- Ten of these in each stamping die line up the sprung stripper with the die plate; that makes 120 a year.
- Datum: the die plate's top face, over which the strip runs. Nothing may stand above it.
- The plate is 25 mm thick and has a 26 mm H5 bore. Round the bore, its underside has a recess 30 mm wide and 3 mm deep, closed by a hardened backing plate with a 22 mm hole.
- A hardened, ground 20 mm pin slides in the part. The play should be about 0.0075 mm a side once fitted.
- The pin moves 31.5 mm up and down, 120 times a minute. Its tip stays at least 33.5 mm below the datum in work, but leaves the part when the die is taken apart.
- It gets light oil once a shift, among oil mist and metal dust.

A close sliding fit against a hardened pin calls for a hard, finely finished bore. The bush is 100Cr6, turned, hardened, ground and honed.

- **Outside:** 26.015 mm, a light press fit in the 26 mm bore.
- **Bore:** made 20.025 mm. The press fit closes it to about 20.015, which leaves 0.0075 mm a side.
- **Length:** 25 mm, flush with the die face. The pin's tip never rises above 33.5 mm below that face in work, so the whole length guides.
- **Head:** 29 mm wide and 3 mm high, in the recess underneath. A rising pin can't drag the bush out, and the backing plate stops it from sinking.
- **Oil grooves:** two, 2 mm wide and about 0.6 mm deep, hold oil between shifts.
- **Upper end:** a 0.5 mm chamfer in the bore leads the pin in when the die is put together.
- **Groove beside the head:** room for the grinding wheel to run out. It is 1.8 mm wide, and its floor, about 25.2 mm across, runs right up to the head. A groove that stops only 0.2 mm short of the head leaves a ring of the full 26.015 mm in the corner, which the wheel can't finish and which can keep the head from seating.

The model, in FreeCAD:

```python
"""Die bush, head down: z = 0 is the die plate's underside, and the datum, its top face, is at z = 25."""

import math

import FreeCAD as App
import Part
from FreeCAD import Vector

DIE_T = 25
RELIEF_R, RELIEF_DEPTH = 1, 0.4  # grinding relief just above the head
PIN_D = 20
SUB_BUSH_D = 26
SUB_BORE, SUB_SEAT = PIN_D + 0.025, SUB_BUSH_D + 0.015  # the press fit closes the bore to 0.015 of play
SUB_HEAD_D = 29
SUB_HEAD_H = 3
OIL_W = 2
OIL_D = 21.2


def turned_part(profile, relief):
    """Revolves a profile of (diameter, z) corners, closed by the relief's arc, about z."""
    outline = Part.makePolygon([Vector(d / 2, 0, z) for d, z in profile])
    wire = Part.Wire(outline.Edges + [relief])
    return Part.Face(wire).revolve(Vector(0, 0, 0), Vector(0, 0, 1), 360)


def grinding_relief(d, z0, z1):
    """The round end of a groove in a seat of diameter d, from the groove's floor at z0 out to the seat at z1."""
    floor = d / 2 - RELIEF_DEPTH
    return Part.Arc(Vector(floor, 0, z0),
                    Vector(floor + RELIEF_R - math.sqrt(RELIEF_R**2 - ((z1 - z0) / 2)**2), 0, (z0 + z1) / 2),
                    Vector(d / 2, 0, z1)).toShape()


def oil_grooves(length):
    """Where the two grooves in a bush begin."""
    return [length * share - OIL_W / 2 for share in (0.3, 0.7)]


length = DIE_T

# The relief's floor runs from the head up to z0, so that no ring stays in the corner; its round end meets the seat at z1
relief_d = SUB_SEAT - 2 * RELIEF_DEPTH
z0 = SUB_HEAD_H + RELIEF_R
z1 = z0 + math.sqrt(RELIEF_R**2 - (RELIEF_R - RELIEF_DEPTH)**2)

part = turned_part([(SUB_SEAT, z1), (SUB_SEAT, length - 1), (SUB_SEAT - 1, length), (SUB_BORE + 1, length),
                    (SUB_BORE, length - 0.5), (SUB_BORE, 0), (SUB_HEAD_D, 0), (SUB_HEAD_D, SUB_HEAD_H),
                    (relief_d, SUB_HEAD_H), (relief_d, z0)],
                   grinding_relief(SUB_SEAT, z0, z1))
for z in oil_grooves(length):
    part = part.cut(Part.makeCylinder(OIL_D / 2, OIL_W, Vector(0, 0, z)))

result = part
Part.show(result)
```
